This housing is the elbow of a welding robot arm: it carries the forearm and a 10 kg wire feeder amid spatter, 1,500 a year. In mm from the elbow axis (y; x along the forearm, z up), it takes a reducer (seat y −34, flange 145, pilot 124, sixteen M6 on 135), its motor (seat y 12, pilot 70, M5 on 90), the forearm (face x 170, centre z 130, pilot 80, M8 at ±43), a rear bearing plate (face x 10; M5 at y ±42, z 95 and y ±46, z 193), the feeder's foot (z 222; M6 at y −34, x 40, 78, 116) and a conduit (M36 × 1.5 at 92, −103, 134, facing 45° down and toward −y). Two 30 mm stop buffers, at (73, −92, 85) facing −x and (91, −92, 66) facing down, press with up to 17.5 kN; plugs inside need hand access. Four lead couplings and a gas union, all M12 × 1.5, pass its walls: the couplings in the far side (y 56) at x 50, 72 and 94, z 178, and in the forearm face at y −80, z 150; the union in the far side at x 145, z 112.

Six interfaces face different ways round one hollow space, so the housing is a drum for the elbow drive joined by a web to a box for the forearm. A sand core forms the inside, which no solid die could leave. The box's general wall is 7 mm.

The shoulder motor lifts this part, so it is aluminium. A356 yields at about 90 MPa as cast and 165 MPa after T6, and the stop and the reducer threads need the higher figure.

Both buffers sit on one cast dog below the conduit's boss. A pad inside thickens the wall behind it and ties it to that boss. The stress at the dog's root is still to be tested.

A 78 × 64 mm hand hole in the far side and a 64 × 30 mm one in the slanted near face reach the plugs. The six interfaces and both buffer seats are machined after heat treatment. Pilots have a 0.5 mm lead-in chamfer, so that the units start squarely.

The model, in CadQuery:

```python
"""Elbow housing."""

import math
import cadquery as cq

ACROSS = {"X": "YZ", "Y": "XZ", "Z": "XY"}
PITCH = {3: 0.5, 4: 0.7, 5: 0.8, 6: 1, 8: 1.25}
CENTRE = [(0, 0)]


class Side:
    """A sketch plane on a face, and the way out of the material."""

    def __init__(self, plane, out):
        self.plane = plane
        self.out = out


def across(axis, level):
    return cq.Plane.named(ACROSS[axis], tuple(level * (a == axis) for a in "XYZ"))


def side(way, level):
    """The face that looks along way ("+X" ... "-Z") at that coordinate."""
    return Side(across(way[1], level), cq.Vector(*[int(way[0] + "1") * (a == way[1]) for a in "XYZ"]))


def slant(at, out, x_dir):
    plane = cq.Plane(at, x_dir, out)
    return Side(plane, plane.zDir)


def spot(face, at=(0, 0), rise=0):
    """A plane on a spot of a face, with z outward."""
    return cq.Plane(face.plane.toWorldCoords(at) + face.out * rise, face.plane.xDir, face.out)


def about_y(v, angle):
    """The vector turned about the Y axis."""
    c, s = math.cos(math.radians(angle)), math.sin(math.radians(angle))
    return cq.Vector(v[0] * c + v[2] * s, v[1], v[2] * c - v[0] * s)


def ring(pcd, count, start=0):
    angles = [math.radians(start + 360 * k / count) for k in range(count)]
    return [(pcd / 2 * math.cos(a), pcd / 2 * math.sin(a)) for a in angles]


def four(u, v, centre=(0, 0)):
    return [(centre[0] + a * u, centre[1] + b * v) for a, b in ((1, 1), (-1, 1), (-1, -1), (1, -1))]


def moved(spots, by):
    return [(u + by[0], v + by[1]) for u, v in spots]


def oblong(u0, v0, u1, v1, r=0):
    return [(u0, v0, r), (u1, v0, r), (u1, v1, r), (u0, v1, r)]


ELBOW_RISE = 130
J3_TRAVEL = (-180, 85)
J3_STOP_AT = (J3_TRAVEL[0] - 0.6, J3_TRAVEL[1] + 0.6)
STOCK, LEAD_IN = 3, 0.5  # castings: machining stock, chamfer on every seat
CIRCLED = 0.04  # more play on spigots, and on seats too large for the boring head, which an end mill circles
J3_MOTOR_PCD, J3_MOTOR_PILOT = 90, 70  # 750 W, 126 long
J3_GEAR_FLANGE_D, J3_GEAR_PCD, J3_GEAR_BOLTS, J3_GEAR_PILOT = 145, 135, 16, 124  # RV-20E size
J3_GEAR_FLANGE_FROM, J3_GEAR_FLANGE_TO = 16, 36
DRUM_FACE = -54
ELBOW_CAP_SCREWS = ring(125, 4, 45)
J3_Y = DRUM_FACE - J3_GEAR_FLANGE_FROM
ELBOW_REAR, ELBOW_FRONT, ELBOW_TOP, ELBOW_FAR, ELBOW_WALL, J3_MOTOR_Y, J3_CAP_Y = 10, 170, 222, 56, 7, 12, 58
ELBOW_ROWS = [(ELBOW_REAR - STOCK, -57, 202, -37, 36, 202, 66), (56, -70, 196, -54, 31, 198, 66), (68, -100, 180, -65, 30, 197, 66),
              (ELBOW_FRONT + STOCK, -100, 180, -65, 18, 188, 74)]  # x, near side, its upper edge, top from, top to, far upper edge, underside
ELBOW_DRUM = [(0, DRUM_FACE), (157, DRUM_FACE, 2), (160, 0), (136, J3_CAP_Y + STOCK), (0, J3_CAP_Y + STOCK)]
ELBOW_DRUM_ROOM = [(0, -70), (140, -70), (140, -37, 3), (118, -37, 3), (118, -1, 3), (64, -1, 3), (64, 15, 3), (108, 15, 2), (108, 75),
                   (0, 75)]
ELBOW_WEB = [(-52, 44, -58, 136), (0, 46, -60, 139), (52, 36, -48, 96)]  # y, where it leaves the drum, where it meets the box
COLLAR_FACE = slant((92, -103, 134), (0, -1, -1), (1, 0, 0))
PLUG_FACE = slant((118, -83.6, 200.7), (0, -44, 35), (1, 0, 0))
J3_BUFFER_D = 30
J3_BUFFER_L = 16
J3_STRIKE, ARM_TAPER = (56.5, -92, -85), 3  # where the upper arm's front side meets a buffer, from the elbow axis (J3) with that arm upright, and the side's slant there in degrees
J3_DOG, J3_DOG_Y, COLLAR_ROOM_D = [(74.5, 69, 3), (107, 64.5, 3), (107, 118), (74.5, 118)], (-108, -45), 68
J3_DOG_PAD, J3_DOG_PAD_X = [(-100, 141), (-39, 80, 8), (-39, -60), (-100, -60)], (50, 142)
J3_STOP_FACES = []
for hand, angle in zip((-1, 1), J3_STOP_AT):
    aim = about_y((-hand, 0, 0), hand * ARM_TAPER - angle)
    strike = about_y((hand * J3_STRIKE[0], *J3_STRIKE[1:]), -angle)
    J3_STOP_FACES.append(slant(strike - aim * J3_BUFFER_L, aim, (0, 1, 0)))
ACCESS_HOLE = oblong(-32, -15, 32, 15, 8)
ACCESS_LID_SCREWS = four(39, 14)
HAND_LID, HAND_LID_Y, HAND_LID_SCREWS = oblong(22, 85, 134, 167, 7), 54, four(50, 35, (78, 126))  # on the far side
HAND_HOLE, HAND_RIM_Y = oblong(46, 94, 124, 158, 6), 45  # reaches the wrist plugs, the J4 motor's plugs and the gas union
PLUG_BRACKET_Y = 50
PLUG_BRACKET_SCREWS = [(40, 108), (40, 141)]
SENSOR_LEAD_AT, FEEDER_LEADS_AT, GAS_UNION_AT = (-80, 150), [(x, 178) for x in (50, 72, 94)], (145, 112)
REAR_MOUTH = [(-41, 102, 10), (41, 102, 10), (41, 182, 10), (26, 210, 6), (-26, 210, 6), (-41, 182, 10)]
BULKHEAD_SCREWS = [(42, 95), (-42, 95), (46, 193), (-46, 193)]
FLANGE_BOLTS, FOREARM_PILOT = four(43, 43), 80
FOREARM_DOWEL, BULKHEAD_DOWEL = ([(25, -43)], 6, 12), ([(24, 93), (-48, 140)], 5, 16)  # spots, diameter, length
FEEDER_BRACKET_SCREWS = [(40, -34), (78, -34), (116, -34)]


def corners(points):
    """For each corner of an outline: where its round begins, its middle and where it ends; a sharp corner is one point."""
    out = []
    for before, here, after in zip([points[-1], *points], points, [*points[1:], points[0]]):
        p, radius = cq.Vector(*here[:2]), here[2] if len(here) > 2 else 0
        if not radius:
            out.append([p])
            continue
        a, b = (cq.Vector(*before[:2]) - p).normalized(), (cq.Vector(*after[:2]) - p).normalized()
        half = a.getAngle(b) / 2
        out.append([p + a * (radius / math.tan(half)), p + (a + b).normalized() * (radius / math.sin(half) - radius),
                    p + b * (radius / math.tan(half))])
    return out


def outline(points, plane):
    rounds = corners(points)
    wire = cq.Workplane(plane).moveTo(rounds[0][0].x, rounds[0][0].y)
    for here, after in zip(rounds, [*rounds[1:], rounds[0]]):
        if len(here) == 3:
            wire = wire.threePointArc(here[1], here[2])
        if (after[0] - here[-1]).Length > 1e-6:
            wire = wire.lineTo(after[0].x, after[0].y)
    return wire.close()


def inset(points, by):
    """The outline moved inward."""
    flat = [cq.Vector(*p[:2]) for p in points]
    hand = math.copysign(1, sum(a.cross(b).z for a, b in zip(flat, [*flat[1:], flat[0]])))
    out = []
    for before, here, after, given in zip([flat[-1], *flat], flat, [*flat[1:], flat[0]], points):
        a, b = (here - before).normalized(), (after - here).normalized()
        p = here + cq.Vector(-a.y - b.y, a.x + b.x) * (hand * by / (1 + a.dot(b)))
        radius = given[2] if len(given) > 2 else 0
        out.append((p.x, p.y, radius and max(radius - by * math.copysign(1, hand * a.cross(b).z), 1)))
    return out


def prism(axis, points, start, end):
    length = start - end if axis == "Y" else end - start  # the XZ plane looks along -Y
    return outline(points, across(axis, start)).extrude(length)


def lofted(outlines):
    return cq.Workplane(obj=cq.Solid.makeLoft([o.val() for o in outlines], True))


def drafted(axis, points, levels, widest, draft):
    """A prism through levels that narrows away from the level widest."""
    lean = math.tan(math.radians(draft))
    return lofted([outline(inset(points, abs(level - widest) * lean), across(axis, level)) for level in levels])


def turn(profile, plane):
    """Revolves a closed round profile of (diameter, z) points about the plane's z."""
    section = outline([(p[0] / 2, *p[1:]) for p in profile], cq.Plane(plane.origin, plane.xDir, plane.yDir * -1))
    return section.revolve(360, (0, 0, 0), (0, 1, 0))


def rod(plane, z, d, length):
    """Round bar from z upward."""
    return cq.Workplane(plane).workplane(offset=z).circle(d / 2).extrude(length)


def holes(face, spots, profile):
    """What holes of one round profile take away, with their mouths at z = 0."""
    return [turn(profile, spot(face, at)).val() for at in spots]


def drill_point(d, depth, point=140):
    """The end of a drilled hole; large ones are flat."""
    tip = d / 2 * math.tan(math.radians(90 - point / 2)) if d <= 30 else 0
    return [(d, -depth), (0, -depth - tip)]


def bore(face, d, depth=0, above=0):
    top = above + 0.01
    return holes(face, CENTRE, [(0, top), (d, top), (d, -depth), (0, -depth)])


def seat(face, d, depth, at=(0, 0)):
    """A bore with a lead-in chamfer."""
    top = 0.01
    return holes(face, [at], [(0, top), (d + 2 * (LEAD_IN + top), top), (d, -LEAD_IN), (d, -depth), (0, -depth)])


def tapped(face, spots, d, depth, pitch=None):
    """Tapped holes; core is the tap drill."""
    core = round(d - (pitch or PITCH[d]), 2)
    return holes(face, spots, [(0, 0.01), (d, 0.01), (d, -depth), (core, -depth), *drill_point(core, depth + 2 * (d - core))])


def reamed(face, spots, d, depth, above=0, point=140):
    top = above + 0.01
    return holes(face, spots, [(0, top), (d, top), (d, -depth), (d - 0.2, -depth), *drill_point(d - 0.2, depth + 0.5, point)])


def dowel_holes(face, dowel, at=(0, 0)):
    """Reamed holes for half of each dowel."""
    spots, d, length = dowel
    return reamed(face, moved(spots, at), d, length / 2 + 1)


def zero_hole(way, level, at):
    """Each axis has one on either link: at its zero they line up, and the two pins of the mastering gauge drop in"""
    return reamed(side(way, level), [at], 4, 4, 1, point=118)


def pocket(face, points, depth=0, above=0):
    floor = outline(points, face.plane).val().translate(face.out * -depth)
    return [cq.Solid.extrudeLinear(floor, [], face.out * (depth + above + 0.01))]


def elbow_section(x, near, near_top, top_from, top_to, far_top, under, wall=0):
    top = ELBOW_TOP + 2
    points = [(0, under), (ELBOW_FAR, under + 2, 10), (ELBOW_FAR, far_top, 14), (top_to, top, 14), (0, top + 1.5), (top_from, top, 14),
              (near, near_top, 10), (near, 112, 10), (-48, under + 2, 10)]
    return outline(inset(points, wall), across("X", x))


def web_section(y, x0, z0, x1, wall=0):
    return outline(inset([(x0, z0), (x1, 76), (x1, 110), (14 + abs(y) / 30, 110), (14 + abs(y) / 30, 0)], wall),
                   across("Y", y - math.copysign(wall, y) * bool(y)))


drum_plane = spot(side("+Y", 0))

skin = prism("Y", J3_DOG, *J3_DOG_Y)
for face in J3_STOP_FACES:
    skin = skin.union(rod(face.plane, -STOCK, J3_BUFFER_D, 2 * STOCK))
skin = (
    skin.cut(rod(COLLAR_FACE.plane, 0, COLLAR_ROOM_D, 70))
    .union(lofted([elbow_section(*row) for row in ELBOW_ROWS]))
    .union(lofted([web_section(*row) for row in ELBOW_WEB]))
    .union(turn(ELBOW_DRUM, drum_plane))
    .union(turn([(0, -30), (62, -30), (56, 2), (0, 2)], COLLAR_FACE.plane))
)

room_rows = [ELBOW_ROWS[0], (62, *ELBOW_ROWS[1][1:]), (75, *ELBOW_ROWS[2][1:]), ELBOW_ROWS[3]]
room = (
    lofted([elbow_section(*row, wall=ELBOW_WALL) for row in room_rows])
    .union(lofted([web_section(*row, wall=ELBOW_WALL) for row in ELBOW_WEB]))
    .intersect(prism("Y", oblong(ELBOW_REAR + 13, -80, ELBOW_FRONT - 16, ELBOW_TOP - 11, 5), -110, 70))
    .cut(rod(drum_plane, -70, 156, 70 + J3_MOTOR_Y + STOCK + 1))
    .cut(rod(COLLAR_FACE.plane, -22, 52, 30))
    .cut(prism("X", J3_DOG_PAD, *J3_DOG_PAD_X))
    .cut(drafted("Y", inset(HAND_LID, -2), (HAND_RIM_Y, ELBOW_FAR), ELBOW_FAR, 3))
    .union(turn(ELBOW_DRUM_ROOM, drum_plane))
    .union(prism("X", REAR_MOUTH, 0, ELBOW_REAR + 20))
    .union(rod(spot(side("+X", ELBOW_FRONT), (0, ELBOW_RISE)), -25, 74, 40))
    .union(outline(ACCESS_HOLE, spot(PLUG_FACE, rise=1)).extrude(-14))
)

radial = about_y((1, 0, 0), 20)
cuts = [
    # J3 flange recess, case seat and case bolts
    *bore(side("-Y", DRUM_FACE), J3_GEAR_FLANGE_D + 1, 20),
    *seat(side("-Y", J3_Y + J3_GEAR_FLANGE_TO), J3_GEAR_PILOT + CIRCLED, 31),
    *tapped(side("-Y", J3_Y + J3_GEAR_FLANGE_TO), ring(J3_GEAR_PCD, J3_GEAR_BOLTS), 6, 13),
    # cap face, J3 motor face, seat and bolts, cap screws
    *bore(side("+Y", J3_CAP_Y), 142, above=STOCK),
    *bore(side("+Y", J3_MOTOR_Y), 104, above=STOCK + 1),
    *seat(side("+Y", J3_MOTOR_Y), J3_MOTOR_PILOT, 7),
    *tapped(side("+Y", J3_MOTOR_Y), ring(J3_MOTOR_PCD, 4, 45), 5, 15),
    *tapped(side("+Y", J3_CAP_Y), ELBOW_CAP_SCREWS, 4, 10),
    # hand hole face, hand hole, plug bracket seat and their screws
    *pocket(side("+Y", HAND_LID_Y), oblong(21, 84, 135, 168, 7), above=STOCK),
    *pocket(side("+Y", HAND_LID_Y), HAND_HOLE, HAND_LID_Y - HAND_RIM_Y + 1),
    *pocket(side("+Y", HAND_LID_Y), oblong(33, 95, 68, 154, 4), HAND_LID_Y - PLUG_BRACKET_Y),
    *tapped(side("+Y", HAND_LID_Y), HAND_LID_SCREWS, 4, 11),
    *tapped(side("+Y", PLUG_BRACKET_Y), PLUG_BRACKET_SCREWS, 3, 7),
    # lead couplings and gas union
    *tapped(side("+Y", ELBOW_FAR), [*FEEDER_LEADS_AT, GAS_UNION_AT], 12, 10, 1.5),
    # forearm face, seat, bolts and dowels, sensor lead coupling
    *pocket(side("+X", ELBOW_FRONT), oblong(-105, 60, 62, 232), above=STOCK),
    *seat(side("+X", ELBOW_FRONT), FOREARM_PILOT, 6, (0, ELBOW_RISE)),
    *tapped(side("+X", ELBOW_FRONT), moved(FLANGE_BOLTS, (0, ELBOW_RISE)), 8, 19),
    *dowel_holes(side("+X", ELBOW_FRONT), FOREARM_DOWEL, (0, ELBOW_RISE)),
    *tapped(side("+X", ELBOW_FRONT), [SENSOR_LEAD_AT], 12, 19, 1.5),
    # feeder face and bracket screws
    *pocket(side("+Z", ELBOW_TOP), oblong(0, -80, 180, 45), above=4),
    *tapped(side("+Z", ELBOW_TOP), FEEDER_BRACKET_SCREWS, 6, 13),
    # bulkhead face, screws and dowels
    *pocket(side("-X", ELBOW_REAR), oblong(-72, 82, 72, 240, 11), above=STOCK),
    *tapped(side("-X", ELBOW_REAR), BULKHEAD_SCREWS, 5, 16),
    *dowel_holes(side("-X", ELBOW_REAR), BULKHEAD_DOWEL),
    # conduit collar and its seat
    *bore(COLLAR_FACE, 66, above=16),
    *tapped(COLLAR_FACE, CENTRE, 36, 26, 1.5),
    # access cover screws, zero hole, accessory holes
    *tapped(PLUG_FACE, ACCESS_LID_SCREWS, 4, 9),
    *zero_hole("-X", -79.4, (-22, 0)),
    *tapped(slant(radial * 79.7 + cq.Vector(0, -11, 0), radial, (0, 1, 0)), CENTRE, 5, 7),
    *tapped(side("-Y", ELBOW_WEB[0][0]), [(80, 26)], 4, 4),
]
# stop seats and screws
for face in J3_STOP_FACES:
    cuts += bore(face, J3_BUFFER_D + 2, above=2 * STOCK)
    cuts += tapped(face, CENTRE, 5, 13)

result = skin.cut(room).cut(cq.Workplane().newObject(cuts), clean=False)
```
